In a bench vortex mixer, about 140 g of cup and bearing parts circle on a crank pin at 2 mm radius and up to 3,000 rpm; this part cancels their shaking together with a smaller weight on the pin's side, and must supply about 670 g mm opposite the pin, centred within 5 mm of the hub's top face. Taking the shaft's axis in that face as datum, the hub is 25 mm across, a 10.5 mm neck rises from it 2 mm towards the pin, and two M3 screws stand 4 mm out of it, 9 mm to either side of the axis and square to the pin's direction. Screw heads pass 9.3 mm above the face, a rubber boot of 33.5 mm inner radius leans in by up to 2 mm, and 3,000 pieces a year must last 2,500 hours in room air of 5 to 40 °C.

Only mass on the side away from the pin helps, so the plate is a half disc. At 26 mm radius and 8 mm thickness in steel it gives 666 g mm, centred 4 mm above the hub.

The height decides the radius. At 24 mm the plate would have to be 10.5 mm thick and would strike the screw heads, 9.3 mm up. Aluminium at 26 mm radius would need about 23 mm. As built, 1.3 mm stays free above, and 5.5 mm to the boot when it leans in.

On the pin's side the plate continues as a 12.5 mm radius that matches the hub and closes an eye round the neck, with 0.2 mm of play a side. Should the screws loosen, the neck still keeps the plate from flying outward.

At 3,000 rpm it pulls with 0.000666 kg m x 314² = 66 N, or 33 N a screw. The plate itself is tapped M3, so no nuts are needed. S235 plate is laser cut, the two small holes are drilled, and zinc plating keeps rust off.

The model, in build123d:

```python
"""Counterweight."""

from build123d import *

THROW = 2
HUB_D = 25
NECK_D = 10.5
WEIGHT = (26, 8)
WEIGHT_SCREWS = [(0, -9), (0, 9)]
size = WEIGHT
side = Keep.BOTTOM
eye_x = THROW
eye_d = NECK_D
screw_d = 3

with BuildPart() as plate:
    with BuildSketch() as outline:
        Circle(size[0])
        split(bisect_by=Plane.YZ, keep=side)
        Circle(HUB_D / 2)
        fillet([v for v in outline.vertices() if abs(v.X) < 1], 2)
        with Locations((eye_x, 0)):
            Circle(eye_d / 2 + 0.2, mode=Mode.SUBTRACT)
        with Locations(*WEIGHT_SCREWS):
            Circle(screw_d / 2, mode=Mode.SUBTRACT)
    extrude(amount=size[1])

result = plate.part
```
